Four identical quadcopter arms meet at 90 degrees, and a part is needed in the middle that passes a sideways blow on one arm to the others. Measured from the centre, each arm root begins at 5.3 mm and has a fork 3.8 mm wide with a round end at 8.7 mm; seen from above and looking outward, the fork's axis lies 0.7 mm to the left of the arm's. The fork mouths are rounded to 1.3 mm. Flat plates close the space above and below, 5.5 mm apart. If an arm pivoted on its outer screw, 30.5 mm out, and its inner screw carried nothing, a 100 N sideways blow at the tip, 126 mm out, would put about 400 N across one fork. One is needed per frame, 300 a year, and it must be clear which way up it goes.

I fill the space with a 10.4 mm square hub and four round-ended teeth, 3.6 mm wide and reaching 8.6 mm. That leaves 0.1 mm to the arms on every side, enough to assemble by hand.

The teeth follow the forks' 0.7 mm offset. Turned over, the key would put them 1.4 mm out of line, so a 0.4 mm chamfer on the top face alone shows which way up it goes.

At 400 N a tooth sees 400 / (3.6 x 5.5) = 20 MPa in shear and about 50 MPa in bending at the hub, which phenolic laminate bears. The straight flanks touch over only about 0.2 mm of length, so local crushing is to be tested. The part is so small that it comes from an offcut of 5.5 mm sheet, which fills the gap without facing. It is routed in one set-up, with 1.3 mm radii in the inside corners for a small cutter.

CAD program (build123d, mm):

```python
"""Key."""

from math import cos, radians, sin
from build123d import *

ARM_T = 5.5
KEY_CHAMFER = 0.4  # on its top face only
KEY_HUB = 5.2  # half the width of the key's square hub
KEY_TOOTH_W, KEY_REACH = 3.6, 8.6
KEY_OFFSET = 0.7  # tooth and fork lie this far to the left of the arm's axis, seen from above and looking outward
KEY_R = 1.3


def on_arm(along, across, angle):
    """A point given along and across the arm at that angle."""
    a = radians(angle)
    return along * cos(a) - across * sin(a), along * sin(a) + across * cos(a)


def round_corners(sketch, corners):
    """Fillets the corner of the sketch being built that lies nearest to each x, y, radius."""
    for x, y, r in corners:
        if r:
            fillet(sketch.vertices().sort_by_distance((x, y, 0))[0], r)


def key_outline():
    with BuildSketch() as outline:
        Rectangle(2 * KEY_HUB, 2 * KEY_HUB)
        with PolarLocations(0, 4), Locations((KEY_REACH / 2, KEY_OFFSET)):
            SlotOverall(KEY_REACH, KEY_TOOTH_W)
        corners = [(KEY_HUB, KEY_OFFSET - KEY_TOOTH_W / 2), (KEY_HUB, KEY_OFFSET + KEY_TOOTH_W / 2), (KEY_HUB, KEY_HUB)]
        round_corners(outline, [(*on_arm(x, y, a), KEY_R) for x, y in corners for a in (0, 90, 180, 270)])
    return outline.sketch


# One tooth lies in the fork of each arm root
with BuildPart() as key:
    extrude(key_outline(), ARM_T, dir=(0, 0, 1))
    chamfer(key.faces().sort_by(Axis.Z)[-1].edges(), KEY_CHAMFER)

result = key.part
```
